- Carries a polyurethane tyre that drives electrical wire, and turns in two ball bearings in one plate.
- Datum: the plate's rear face. The plate reaches 15 forward.
- Bearings: bore 8, inner rings 10.6 outside. The rings stand 1.1 proud of each face of the plate.
- Tyre: bore 24, width 16, its middle 40 in front of the datum. It is bonded on.
- Pinch roller: presses the wire against the tyre, square to the wire's pull. It sits on a lever, 35 from the pivot; a spring 9 outside, of 1.2 wire, pushes the lever at 63.
- Belt pulley: bore 8, behind the plate. Its hub ends 22 behind the datum, and an M4 set screw clamps it.
- The rear bearing and the pulley go on from behind, once the roller is in the plate.
- Rated torque 1.5 N m, which is 100 N at the tyre's 15 mm radius; peaks of three times that; 600 rpm.
- Dry workshop. Yearly need: 24.

Everything behind the tyre has to pass over the shaft's rear end, so the shaft nowhere widens toward that end. Under both bearings it is one plain diameter, turned to 8.008 mm, which grips the inner rings lightly. Both seats come out of one chucking and are therefore true to each other. A 0.5 mm chamfer at the rear end starts the rings and the pulley.

The pulley has to slide on, and for its 8 mm bore the bearings' size is 0.008 mm too thick. From 1 mm behind the datum to its rear end the shaft is therefore reduced to 7.99 mm. The rings pass over that length too, and their own rounded corners lead them up the step of 0.009 mm.

In front, a 10.5 mm collar bears on the inner ring alone, being just smaller than its 10.6 mm. It bridges the distance to the hub, which is 23.96 mm across and 16 mm long and leaves 0.02 mm all round for adhesive.

The pinch roller loads the shaft too. A spring of that size gives at most about 100 N, which the lever turns into 100 x 63 / 35 = 180 N at the tyre. Together with the wire's pull, square to it, that makes 206 N, and 350 N at the peaks.

The weakest section is the 8 mm shaft at the collar, 23.9 mm from the tyre's middle: 206 x 23.9 / 50.3 = 98 N/mm², and about 166 N/mm² at the peaks, or 183 with the torsion, which 303 stainless bears. That grade also turns cleanly and needs no coating.

The shaft bends to and fro at the collar at every turn, and a sharp corner there could start a crack. The corner therefore has a radius of 0.15 mm. It may come out at up to 0.2 mm; a larger one would keep the inner ring off the collar. Even so the corner raises the rated stress about 1.7 times, to 167 N/mm², of which turned 303 endures about 200. The peaks would pass that, but a wire pressed with 180 N slips before it takes 300 N.

There is no flat for the set screw. Whether it holds torque peaks on the round shaft must be tested.

The model, in FreeCAD:

```python
"""Feed roller."""

import FreeCAD as App
import Part
from FreeCAD import Vector

LEAD_IN = 0.5
JOURNAL_GRIP = 0.008
PULLEY_PLAY = 0.01
COLLAR_FILLET = 0.15  # at most 0.2, or the inner ring stands off the collar
BEARINGS = {"6003": (17, 22.8, 35, 10), "7003": (17, 22.8, 35, 10), "7001": (12, 17.1, 28, 8), "688": (8, 10.6, 16, 5)}  # bore, inner ring, outside, width
BEARING_LIP = 1.1
FEED_Y = 25
FEED_T = 15
FEED_ROLLER_D = 30
FEED_ROLLER_W = 16
FEED_TYRE = 3


def turned(profile):
    """The solid of a profile of (radius, z) about the z axis."""
    points = [Vector(r, 0, z) for r, z in profile]
    face = Part.Face(Part.makePolygon(points + points[:1]))
    return face.revolve(Vector(0, 0, 0), Vector(0, 0, 1), 360)


WIRE_PLANE, FEED_R = FEED_Y + FEED_T, FEED_ROLLER_D / 2

shaft, collar, hub = (BEARINGS["688"][0] + JOURNAL_GRIP) / 2, BEARINGS["688"][1] / 2 - 0.05, FEED_R - FEED_TYRE - 0.02
seat, step = (BEARINGS["688"][0] - PULLEY_PLAY) / 2, BEARING_LIP - 0.1  # the pulley slides on; the step lies just inside the rear inner ring
end, shoulder, back, front = 22, -FEED_T - BEARING_LIP, FEED_ROLLER_W / 2 - WIRE_PLANE, -FEED_ROLLER_W / 2 - WIRE_PLANE
roller = turned([(0, end), (seat - LEAD_IN, end), (seat, end - LEAD_IN), (seat, step), (shaft, step), (shaft, shoulder), (collar, shoulder), (collar, back), (hub, back), (hub, front + LEAD_IN), (hub - LEAD_IN, front), (0, front)])
corner = [
    e for e in roller.Edges
    if isinstance(e.Curve, Part.Circle)
    and abs(e.Curve.Center.z - shoulder) < 0.01
    and abs(e.Curve.Radius - shaft) < 0.01
]
roller = roller.makeFillet(COLLAR_FILLET, corner)  # the shaft bends to and fro here at every turn

result = roller
Part.show(result)
```
